The hood of a pallet wrapper swings on two torque hinges, which are screwed to the outside of a 4 mm ABS cover; this part backs them up from inside. Take the middle of a key switch, which sits between the hinges on their axis line, as datum. The hinges' M5 screws lie 24 mm down the slope from it, at ±70 and ±90 mm along it. The hinges resist with 6 N m each, in both directions. The switch's nut, 29 mm across, must be tightened from inside with a box wrench. The cover's opening begins 78 mm up the slope from the datum, measured on the cover's inner face. Screws are 12 mm long, through a 3 mm hinge leaf and the cover. 300 machines are built a year.

Four screws in 4 mm ABS would tear out or creep under 12 N m that comes with every opening. The part must give them a metal thread and spread that torque over the cover.

A flat S235 bar, 5 x 100 x 300 mm, does both. Behind leaf and cover 5 mm of each screw remain, and the bar's thickness uses them all. It is bonded under the cover with elastic glue, as steel and ABS expand differently. Over its area the torque causes only 12 N m / (300 x 100² / 6) = 0.024 MPa at the glue's edge.

It reaches 34 mm down the slope, 10 mm past the screws, and 66 mm up, short of the opening. A 40 mm hole leaves room for the switch's nut and its wrench. The corners are rounded to 15 mm, so that they don't start a peel. Laser-cutting, four taps and zinc plating finish it.

The model, in CadQuery:

```python
"""Hinge bar. About the key switch. Bonded under the shell with elastic glue, it gives the hinges' screws their thread and spreads their torque over the wall."""

import cadquery as cq

HINGE_X = (-210, -50)
LEAF_L = 34
HINGE_SCREW = 10
HINGE_BAR, HINGE_BAR_R, HINGE_BAR_HOLE = (5, 100, 300), 15, 40  # its hole leaves room for the key switch's nut and its wrench
SIDES = (-1, 1)

LEAF_SCREWS = [(side * HINGE_SCREW, LEAF_L - HINGE_SCREW) for side in SIDES]

thick, wide, length = HINGE_BAR
bar = (
    cq.Workplane("XY")
    .moveTo(0, LEAF_L - wide / 2)
    .rect(length, wide)
    .extrude(thick)
    .edges("|Z")
    .fillet(HINGE_BAR_R)
    .faces(">Z")
    .workplane(origin=(0, 0, thick))
    .hole(HINGE_BAR_HOLE)
    .pushPoints([(x - sum(HINGE_X) / 2 + u, v) for x in HINGE_X for u, v in LEAF_SCREWS])
    .hole(5)
)

result = bar
```
